One of these sits on each end of a motor's stator stack and keeps the coils' end turns off the steel. Taking the stack's end face as datum, the stack has a 50 mm bore and six poles 13 mm wide, with slots out to 36.8 mm radius and 3.4 mm mouths. Paper liners, 0.25 mm thick, stand 3.2 mm out of the slots. A needle winds 90 turns of 0.5 mm wire on each pole, and the turns rise to 7.2 mm. The wire needs 3.2 mm of creepage to steel, and the winding may reach 155 °C. At one end a ring-shaped circuit board, 1.6 mm thick, lies 8.5 mm above the datum. It has three slots, 1.9 × 5.8 mm, centred 37.2 mm from the axis at 27°, 207° and 333°. The end shields leave 12 mm of depth from 26 to 38.1 mm radius, and out to 39 mm within 32° of the level. Only under four 9 mm screw bosses at the board's end, centred 36.6 mm from the axis and 55° from the level, is the depth 10.7 mm. Both ends share one tool, for 20,000 pieces a year.

Creepage sets the plate: 3.2 mm thick, with an opening for each liner that fits with 0.05 mm of play, so the liners also locate the part. Pockets 2 mm deep under the plate, two over each pole, keep the moulding from being thick there.

PPS-GF40 bears 155 °C, and moulding gives plate, walls and hooks in one shot.

On each pole a cheek 1.25 mm thick and 18.4 mm wide stops the turns from sliding toward the rotor. An outer rim holds them on the other side. Both rise to 8.5 mm, above the 7.2 mm end turns, and the rim carries the board.

Three hooks on the rim pass the board's slots. Each stands between two slits that reach down to 1.5 mm, which gives 8.75 mm of free length. To pass, a hook bends 0.4 mm, a strain of 1.5 × 1.1 × 0.4 / 8.75² = 0.9 %, which this stiff plastic can take once. At the end without a board the hooks are idle, but they fit the room.

The part in build123d (millimetres):

```python
"""Slot insulator."""

import functools
import math
from build123d import *

FRAME = 85
HALF = FRAME / 2
POLES = 6
POLE_W = 13
SLOT_R = 36.8
SHOE_ROOT, SHOE_TIP_R, SLOT_OPENING, SLOT_CORNER = 29.5, 27.2, 3.4, 2
PLASTIC_DRAFT = 0.55
CREEPAGE = 3.2  # from winding to steel, IEC 60664-1 at 320 V
PLATE_T = CREEPAGE  # the liners stand out of the stack as far as the insulator's plate is thick, and locate it
PLATE_R, PLATE_PLAY, RIM_H, RIM_R, RIM_T = 26.1, 0.03, 8.5, 38, 1.1
CORING_AT, CORING = (32, 2.9), (7.4, 4.6, 2)  # two pockets under the plate over each pole
CHEEK_R, CHEEK_T, CHEEK_W, CHEEK_CORNER = 27.3, 1.25, 18.4, 1.2
HOOK_ANGLES, HOOK_ROOT, HOOK_W, HOOK_SLIT, HOOK_BARB, HOOK_NOSE, HOOK_PLAY = (27, 207, 333), 1.5, 5, 1.5, 0.45, 1.3, 0.15
BOARD_T = 1.6


def polar(radius, angle):
    return radius * math.cos(math.radians(angle)), radius * math.sin(math.radians(angle))


def turned(point, angle):
    return polar(math.hypot(*point), math.degrees(math.atan2(point[1], point[0])) + angle)


def lean(height, angle):
    return height * math.tan(math.radians(angle))


def half_section(points):
    """The half section of a turned form, through (radius, z) points."""
    with BuildSketch(Plane.XZ) as sketch:
        Polygon(*points, align=None)
    return sketch.sketch


def tapered(sketch, z, height, angle):
    """A prism that has the sketch's size at z and narrows by the draft angle over height, up or down."""
    way = (0, 0, math.copysign(1, height))
    with BuildPart() as prism:
        extrude(Pos(Z=z) * sketch, abs(height), dir=way)
        draft(faces().filter_by(Plane.XY, reverse=True), Plane((0, 0, z), z_dir=way), angle)
    return prism.part


@functools.cache
def slot_outline(inset=0):
    """The winding slot between the poles at 0 and 60 degrees, without its opening."""
    pitch = 360 / POLES
    back = (math.sqrt(SLOT_R**2 - (POLE_W / 2) ** 2), POLE_W / 2)
    side = [polar(SHOE_TIP_R, pitch / 2 - 3), (SHOE_ROOT, POLE_W / 2), back]
    other = [turned((x, -y), pitch) for x, y in side]
    with BuildSketch() as sketch:
        with BuildLine():
            Polyline(*reversed(other), *side)
            ThreePointArc(back, polar(SLOT_R, pitch / 2), other[-1])
        make_face()
        fillet([v for v in sketch.vertices() if math.hypot(v.X, v.Y) > SHOE_ROOT], SLOT_CORNER)
        if inset:
            offset(amount=-inset, kind=Kind.INTERSECTION)
    return sketch.sketch


HOOK_CATCH = RIM_H + BOARD_T + HOOK_PLAY
HOOK_FACE = RIM_R + lean(HOOK_CATCH, PLASTIC_DRAFT)
HOOKS = [Rot(Z=angle) for angle in HOOK_ANGLES]


def snap_hook():
    """A hook on the rim at +x, with its barb outward."""
    back, top = RIM_R - RIM_T, HOOK_CATCH + HOOK_NOSE
    width, tip_width = HOOK_W / 2, HOOK_W / 2 - lean(top, PLASTIC_DRAFT)
    with BuildPart() as hook:
        extrude(half_section([(back, 0), (RIM_R, 0), (HOOK_FACE, HOOK_CATCH), (HOOK_FACE + HOOK_BARB, HOOK_CATCH),
                              (HOOK_FACE + HOOK_BARB - 0.02, HOOK_CATCH + 0.3), (HOOK_FACE - 0.3, top), (back + 0.15, top)]), width, both=True)
        with BuildSketch(Plane.YZ):
            Polygon((-width, 0), (width, 0), (tip_width, top), (-tip_width, top), align=None)
        extrude(amount=HALF, mode=Mode.INTERSECT)
    return hook.part


def plate_coring():
    with BuildPart() as pockets:
        with BuildSketch():
            with PolarLocations(CORING_AT[0], POLES):
                with GridLocations(0, 2 * CORING_AT[1], 1, 2):
                    RectangleRounded(*CORING[:2], 0.8)
        extrude(amount=CORING[2], taper=2)
    return pockets.part


@functools.cache
def make_slot_insulator():
    """Covers one end of the stack, at z = 0, and carries the coils' end turns."""
    slope, inside = lean(RIM_H, PLASTIC_DRAFT), RIM_R - RIM_T
    with BuildPart() as cheek:
        revolve(half_section([(CHEEK_R, 0), (CHEEK_R + CHEEK_T, 0), (CHEEK_R + CHEEK_T - slope, RIM_H), (CHEEK_R + slope, RIM_H)]), Axis.Z)
        with BuildSketch(Plane.YZ):
            Trapezoid(CHEEK_W, RIM_H, 88, align=(Align.CENTER, Align.MIN))
            chamfer(vertices().group_by(Axis.Y)[-1], CHEEK_CORNER)
        extrude(amount=HALF, mode=Mode.INTERSECT)
    with BuildSketch() as mouth:
        with PolarLocations(PLATE_R, 1, 180 / POLES):
            Rectangle(5, SLOT_OPENING)
    with BuildPart() as insulator:
        # Plate and rim
        revolve(half_section([(PLATE_R, 0), (RIM_R, 0), (RIM_R - slope, RIM_H), (inside + slope, RIM_H), (inside, PLATE_T),
                              (PLATE_R + lean(PLATE_T, PLASTIC_DRAFT), PLATE_T)]), Axis.Z)
        add(plate_coring(), mode=Mode.SUBTRACT)
        # An opening for each liner, with a mouth for the winding needle, and a cheek on each pole
        with PolarLocations(0, POLES):
            for opening in (slot_outline(-PLATE_PLAY), mouth.sketch):
                add(tapered(opening, 0, PLATE_T, -PLASTIC_DRAFT), mode=Mode.SUBTRACT)
            add(cheek.part)
        # Three hooks for the link board, each between two slits in the rim
        with BuildSketch(Plane.XY.offset(RIM_H)):
            with Locations(*[hook * Pos(RIM_R, 0) for hook in HOOKS]):
                Rectangle(5, HOOK_W + 2 * HOOK_SLIT)
        extrude(amount=HOOK_ROOT - RIM_H, taper=2, mode=Mode.SUBTRACT)
        with Locations(*HOOKS):
            add(snap_hook())
    return insulator.part


result = make_slot_insulator()
```
